Coolant and warm oil mist must stay out of the resolver space of a servo motor. This part seals the joint between the flat rear housing and its cover.

All sizes are from the motor's axis. The cover has a bed 1.15 mm deep, with an outer radius of 40.3 mm, and closes metal to metal round it. The cover's hollow has a radius of 37.7 mm, interrupted at top, bottom and both sides by solid screw bosses. A centring ring of 33.5 mm radius stands inside the joint. One M3 screw passes each boss at a radius of 37.3 mm; nothing seals its head, so water can run down the screw to the joint.

The cover comes off in service and goes back on. 10,000 a year.

The screws are the leak to plan for, so the sealing line has to pass inside them. The gasket is a ring from 37.7 to 39.9 mm in radius that steps inward at each boss to 33.8 mm, just clear of the centring ring. The screw holes are slots, open to the outer edge. Water from a screw therefore stays outside the seal, with a 1.9 mm land between slot and inner edge.

Sheet of 1.5 mm in the 1.15 mm bed is squeezed by 23%. The metal stop sets that figure, not the screw torque. The outer edge stays 0.4 mm short of the bed's wall, so the rubber has somewhere to go.

FKM withstands warm oil. The shape is flat, so it is die-cut from sheet and needs no mould.

CAD program (CadQuery, mm):

```python
"""Cover gasket."""

import cadquery as cq

COVER_PILOT_D = 67
GASKET_T = 1.5
GASKET_R = 39.9
GASKET_HOLE = 3.2
COVER_ROOM_R = 37.7
COVER_SCREW_R = 37.3


def cover_room(width, reach):
    """The cover's hollow at its rim: a circle less the four screw bosses."""
    room = cq.Workplane("XY").circle(COVER_ROOM_R).extrude(GASKET_T)
    boss = (
        cq.Workplane("XY")
        .polyline([
            (reach, -width / 2),
            (reach + 10, -width / 2 - 2),
            (reach + 10, width / 2 + 2),
            (reach, width / 2),
        ])
        .close()
        .extrude(GASKET_T)
    )
    for turn in range(0, 360, 90):
        room = room.cut(boss.rotate((0, 0, 0), (0, 0, 1), turn))
    return room.edges("|Z").fillet(2)


slots = (
    cq.Workplane("XY")
    .polarArray(COVER_SCREW_R + GASKET_HOLE, 0, 360, 4)
    .slot2D(3 * GASKET_HOLE, GASKET_HOLE)
    .extrude(GASKET_T)
)

gasket = (
    cq.Workplane("XY")
    .circle(GASKET_R)
    .extrude(GASKET_T)
    .cut(cover_room(8, COVER_PILOT_D / 2 + 0.3))
    .cut(slots)
)

result = gasket
```
